This is the base of a carriage that hangs from rails and carries a slewing pipe arm below. Datum is the slew axis; forward is minus. The slewing drive bolts up from below with a 100 mm register and six M12 on a 200 mm circle. Two upright wheel plates are welded on top, 212 mm either side, from −515 to −115. Guide-roller posts, 150 mm wide, stand on the centre line at −515 and +114. A travel drive stands on four M10 at 38 mm to one side, at −370 ± 18 and ± 52. A terminal box hangs from two M8 at 160 mm to the other side, at −35 and +305. A toothed rack runs overhead. With the carriage in its fitting place, one of the rack's screws lies 14 mm to the drive's side, at −292, and must be reached from below; the dowel beside it, at −273, is put in by hand. Five 12 mm cables come down through the plate 69 mm to the drive's side, at −226 ± 28. The front guide rollers' nuts, ± 48.6 mm at −469, must be reached from below. The arm tilts the drive with up to 4 kN m. Width limit 450 mm; 20 a year.

All these faces lie on one level, so a flat plate does it: 20 mm S355, cut by laser. For 20 a year a casting would need a pattern and still have to be machined.

The wheel plates stiffen the front. The hard place is just behind them, where the arm's moment crosses the bare plate. There it is still 444 mm wide: 4 kN m / (444 × 20² / 6) = 135 MPa on average, with more close to the wheel plates' ends. Only after that does the outline narrow round the slewing drive, with large radii, and a slim tail runs back to +340 for the terminal box.

The wheel plates' welds would pull finished holes out of place. The register is therefore bored to 100 mm, and the bolt holes drilled, after welding.

Two 46 mm holes let a socket reach the front guide nuts. The rear rollers overhang the plate's edge and need none. A 20 mm hole for a key in the rack's screw, a 110 mm opening for the hand with the dowel and a 24 × 80 mm slot for the cables lie between the wheel plates.

The model, in CadQuery:

```python
"""Carriage plate."""

from math import pi
import cadquery as cq

SIDES = (-1, 1)
CLEAR = {3: 3.4, 4: 4.5, 5: 5.5, 6: 6.6, 8: 9, 10: 11, 12: 13.5}

BASE_T = 20
BASE_HALF = 222
BASE_FRONT = -520
BASE_WAIST = -110
GUIDES = (-469, 160)
ROLLER = (47, 24, 20, 40)
ROLLER_PLAY = 0.2
MODULE = 3
RACK_W = 50
TOOTH = pi * MODULE
RACK_PITCH = 31 * TOOTH
RACK_SCREW_X = 14
GUIDE_X = (RACK_W + ROLLER[0] + ROLLER_PLAY) / 2
GUIDE_WAY = 46
PINION_Y = -370
MOUNT_X = 48
MOUNT_T = 20
MOUNT_SCREWS = (-52, -18, 18, 52)
MAST_X = 55
MAST_T = 8
CLAMP_Y = -226
PLATE_HOLE, PLATE_SLOT = (-110, -265), (24, 80)
JUNCTION, JUNCTION_AT, JUNCTION_SCREWS = (52, 410, 110), (-160, 135), (-170, 170)
SLEW_PCD = 200
SLEW_PILOT = 100


def rounded(corners, thickness):
    """Plate through corners (x, y, radius), centred on z = 0."""
    body = cq.Workplane("XY").polyline([(x, y) for x, y, _ in corners]).close().extrude(thickness / 2, both=True)
    for x, y, radius in corners:
        body = body.edges("|Z").edges(cq.selectors.NearestToPointSelector((x, y, 0))).fillet(radius)
    return body


tail = JUNCTION_AT[1] + JUNCTION[1] / 2
piece = rounded([(-BASE_HALF, BASE_FRONT, 5), (BASE_HALF, BASE_FRONT, 5), (BASE_HALF, BASE_WAIST + 10, 10), (130, 0, 100), (130, 135, 60),
                 (-125, 135, 60), (-125, tail, 15), (-195, tail, 15), (-195, -60, 60), (-BASE_HALF, BASE_WAIST + 10, 10)], BASE_T)

slot = (
    cq.Workplane("XY")
    .box(*PLATE_SLOT, 2 * BASE_T)
    .edges("|Z").fillet(5)
    .translate((MAST_X + MAST_T + PLATE_SLOT[0] / 2, CLAMP_Y, 0))
)

result = (
    piece.cut(slot)
    .faces(">Z").workplane(origin=(0, 0, 0))
    .pushPoints([(0, 0)]).hole(SLEW_PILOT)
    .pushPoints([PLATE_HOLE]).hole(110)
    .pushPoints([(s * GUIDE_X, GUIDES[0]) for s in SIDES]).hole(GUIDE_WAY)  # for a socket on the guide nuts
    .pushPoints([(RACK_SCREW_X, -RACK_PITCH)]).hole(20)  # for a key in the rack's screws
    .polarArray(SLEW_PCD / 2, 0, 360, 6).hole(CLEAR[12])
    .pushPoints([(MOUNT_X - MOUNT_T / 2, PINION_Y + y) for y in MOUNT_SCREWS]).hole(CLEAR[10])
    .pushPoints([(JUNCTION_AT[0], JUNCTION_AT[1] + y) for y in JUNCTION_SCREWS]).hole(CLEAR[8])
)
```
